We need the fixed sleeve in which a lock's core turns, 50,000 a year. Depths run back from the lock's visible face.

It enters a zinc housing from the front, stopping on the housing's face at 8.5. That bore is 20.6 mm there, narrows by 1° a side and ends at 31.1. From 29.4 back it is opened out to 11.6 from the axis, from the top round to just past the left, for a lug that swings there. A groove at the top, 3.2 wide and 11.4 from the axis, runs back to 16.3. A 4 mm roll pin comes in from the top at 22, reaching to 7.5 from the axis.

The core is 13.86 mm thick, with a 16 mm neck that ends at 8.4. An O-ring 16 x 1.5 seals on the neck. The core's head, cap included, ends at 6.0.

Eight wafers, 6.4 wide, slide out left and right between 10.1 and 30.7. They reach 8.7 from the axis as the key enters. Locked, the first may be pulled forward with 1.5 kN. Expect water, salt and -40 to +80 °C.

Two channels and a stepped bore would be slow to cut, so the sleeve is a zinc die casting. Only the 14 mm bore is sized and the pin's hole drilled, 4.1 mm.

The channels are 6.6 wide and 8.85 from the axis at the front, which clears the wafers' ends by 0.15. They widen to the rear so that the core pin draws out. That leaves 1.3 mm of wall outside them in front and 0.8 mm at the rear. The housing backs it there, except over most of the left channel's last 1.6 mm, where the lug swings past outside; the wafers' ends stay clear of that wall.

They start at 9.8, shut at the front. The shut end is 1.3 thick: 1.3 x (6.4 + 2 x 1.1) = 11 mm², or 2.3 kN at 210 MPa, against 1.5 kN.

The seal's seat is 18.6 mm across, which squeezes the ring by 13%, and has a tapered entry. A shallow recess behind it takes the end of the neck. Four lugs rest on the housing's face, and a 3 mm spline fits its groove. The outside has 1° of draft to match the housing.

The part in CadQuery (millimetres):

```python
"""Sleeve."""

from math import cos, radians, sin, tan
import cadquery as cq

DRAFT = 1
PLAY = 0.1
STOCK_FIT = 0.15
CODE_STEP = 0.6
BORE_R = 7
NECK_R = 8
NECK_END = 8.5
WAFER_R = 6.9
FACE = 8.5
LUG_FRONT, LUG_R, LUG_SPAN = 6.2, 12, 44
SLEEVE_R = 10.2
SLEEVE_END = 31
SEAL_R = 9.3
SEAL_LEAD = 0.25
SEAL_FLOOR = 8
CHANNEL_W, CHANNEL_FRONT, SPLINE_W, SPLINE_R, SPLINE_END = 6.6, 9.8, 3, 11.2, 16
ROLL_PIN_D = 4
ROLL_PIN_Y = 22


def polar(r, angle):
    return r * cos(radians(angle)), r * sin(radians(angle))


def level(cut):
    """How far a cut of the code lies off the middle of the blade."""
    return (cut - 2.5) * CODE_STEP


def lift(cut):
    """How far past flush the shallowest cut of any key draws a wafer on its way in."""
    return level(cut) - level(1)


CHANNEL_R = WAFER_R + lift(4) + STOCK_FIT


def backward(depth):
    """A workplane at a depth, facing the back, with x along Z."""
    return cq.Workplane("ZX", origin=(0, depth, 0))


def revolved(points):
    """A profile of (radius, depth) revolved about the Y axis."""
    return cq.Workplane("XY").polyline(points).close().revolve(360, (0, 0, 0), (0, 1, 0))


def drafted(r, start, end, taper=DRAFT):
    """A round body of radius r at depth start, drawn to depth end with draft."""
    tip = r - abs(end - start) * tan(radians(taper))
    return revolved([(0, start), (r, start), (tip, end), (0, end)])


def wafer_channels():
    """They are shut at the front, so that the first wafer also holds the locked core against a pull."""
    slab = backward(CHANNEL_FRONT).rect(CHANNEL_W, 2 * SLEEVE_R).extrude(SLEEVE_END - CHANNEL_FRONT, taper=-0.5)
    return (
        drafted(CHANNEL_R, CHANNEL_FRONT, SLEEVE_END, taper=-0.5)
        .rotate((0, 0, 0), (0, 1, 0), 90)
        .intersect(slab)
    )


drilled = True

# Lug with its chamfered front edge
lug_tip = LUG_R - (FACE - LUG_FRONT) * tan(radians(3))
lug = revolved([(0, FACE), (LUG_R, FACE), (lug_tip + 0.7 * sin(radians(3)), LUG_FRONT + 0.7 * cos(radians(3))),
                (lug_tip - 0.7, LUG_FRONT), (0, LUG_FRONT)])
lug = lug.intersect(
    cq.Workplane("XZ", origin=(0, FACE, 0))
    .polyline([(0, 0), polar(-2 * LUG_R, -LUG_SPAN / 2), polar(-2 * LUG_R, LUG_SPAN / 2)])
    .close()
    .extrude(FACE - LUG_FRONT, taper=3)
)

sleeve = drafted(SLEEVE_R - PLAY, FACE, LUG_FRONT)
for angle in range(0, 360, 90):
    sleeve = sleeve.union(lug.rotate((0, 0, 0), (0, 1, 0), angle))

# Tube, spline, seal seat with a recess for the neck's lead-in, the two wafer channels, bore and the roll pin's hole
sleeve = sleeve.union(drafted(SLEEVE_R, FACE, SLEEVE_END))
sleeve = sleeve.union(
    backward(FACE)
    .center((BORE_R + SPLINE_R) / 2, 0)
    .rect(SPLINE_R - BORE_R, SPLINE_W)
    .extrude(SPLINE_END - FACE, taper=DRAFT)
)
sleeve = sleeve.cut(
    revolved([(0, LUG_FRONT), (SEAL_R + SEAL_LEAD, LUG_FRONT), (SEAL_R, LUG_FRONT + 2 * SEAL_LEAD),
              (SEAL_R, SEAL_FLOOR), (NECK_R + PLAY, SEAL_FLOOR), (NECK_R, NECK_END), (0, NECK_END)])
)
sleeve = sleeve.cut(wafer_channels())
if drilled:
    sleeve = sleeve.cut(backward(NECK_END).circle(BORE_R).extrude(SLEEVE_END - NECK_END))
    sleeve = sleeve.cut(
        cq.Workplane("XY").center(0, ROLL_PIN_Y).circle((ROLL_PIN_D + PLAY) / 2).extrude(SLEEVE_R)
    )

result = sleeve
```
